Design the right-hand centre plate of a grab shell, the main surface that holds the wood chips.

Heights and radii are from the lowest point of the shut bowl, on its centre line, to the plate's outer face. A 6 mm wear plate ends at radius 819, height 161, rising at 11.5 degrees; continue from there. The rim is at radius 2,076, height 1,202, rising at 84 degrees. One long edge is welded to the spine's side, 120 mm from the shell's middle plane. The other meets the outer facet at a crease, 15 degrees from that plane as seen from above; that facet will copy your profile.

Chips press with about 30 kPa. Stiffeners outside leave at most 400 mm bare. We can curve plate in one direction only. Yearly need: 120.

A straight and one arc join the two given ends smoothly: 390 mm on at 11.5 degrees, then a 1,100 mm outside radius up to the rim. Every line across the plate stays straight, so plain rolls can form it.

I take 6 mm S355. Over a 400 mm bare stretch held at both ends, 0.03 N/mm² × 400² / 12 gives 400 N·mm per mm of width, which is 67 MPa in 6 mm plate. It also runs flush into the wear plate below.

The blank is laser-cut in the flat. It widens from about 99 mm at the lower seam to about 436 mm at the rim, because the crease runs away from the spine. The crease is a plain welded edge with no fold in it, so the plate goes through the rolls as a single curve.

The model, in CadQuery:

```python
"""Right skin."""

import math
import cadquery as cq


def sin(degrees):
    return math.sin(math.radians(degrees))


def cos(degrees):
    return math.cos(math.radians(degrees))


def tan(degrees):
    return math.tan(math.radians(degrees))


def way(degrees):
    """The unit vector at that angle in a sketch."""
    return cq.Vector(cos(degrees), sin(degrees))


LIMBS = 6
SECTOR = 360 / LIMBS
WELD_GAP = 0.2  # round a part that is set through a plate, and at the root of a seam
BUTT_GAP = 0.1  # where two flat plates butt
BOWL_START = cq.Vector(25, 0)
BOWL_SLOPE = 11.5
BOWL_FLAT = 1200
BOWL_R = 1100
RIM_SLOPE = 84
SKIN_T = 6
CREASE = SECTOR / 4  # a centre facet and two half facets: the six shells shut to a twelve-sided bowl
TOE_LENGTH = 810
ARM_W = 240
FAR = 6000

BOWL_CENTRE = BOWL_START + way(BOWL_SLOPE) * BOWL_FLAT + way(BOWL_SLOPE + 90) * BOWL_R
BOWL_END = BOWL_CENTRE.x + BOWL_R * sin(RIM_SLOPE) + 300


def inside(slope):
    """The point on the inside of the bowl's arc where it has that slope."""
    point = BOWL_CENTRE - way(slope + 90) * (BOWL_R - SKIN_T)
    return point.x, point.y


def centre_facet(gap):
    """In plan: from the side of the spine to the crease."""
    start = (ARM_W / 2 + gap / cos(CREASE)) / tan(CREASE)
    end_y = BOWL_END * tan(CREASE) - gap / cos(CREASE)
    return (
        cq.Workplane("XY")
        .polyline([(start, ARM_W / 2), (BOWL_END, ARM_W / 2), (BOWL_END, end_y)])
        .close()
        .extrude(FAR)
    )


def make_right_skin():
    # above the toe plates
    toe = BOWL_START + way(BOWL_SLOPE) * (TOE_LENGTH + BUTT_GAP) + way(BOWL_SLOPE + 90) * SKIN_T

    # the space within the skin, bounded below by its inner faces
    bowl = (
        cq.Workplane("XZ")
        .moveTo(toe.x, toe.y)
        .lineTo(*inside(BOWL_SLOPE))
        .threePointArc(inside((BOWL_SLOPE + RIM_SLOPE) / 2), inside(RIM_SLOPE))
        .close()
        .extrude(-FAR)
        .intersect(centre_facet(WELD_GAP / 2))
    )

    # thickened outwards, with edges square to the plate
    flat = bowl.faces("<Z").val().thicken(SKIN_T)
    curved = bowl.faces("%CYLINDER").val().thicken(SKIN_T)
    return cq.Workplane(obj=flat).union(cq.Workplane(obj=curved))


result = make_right_skin()
```
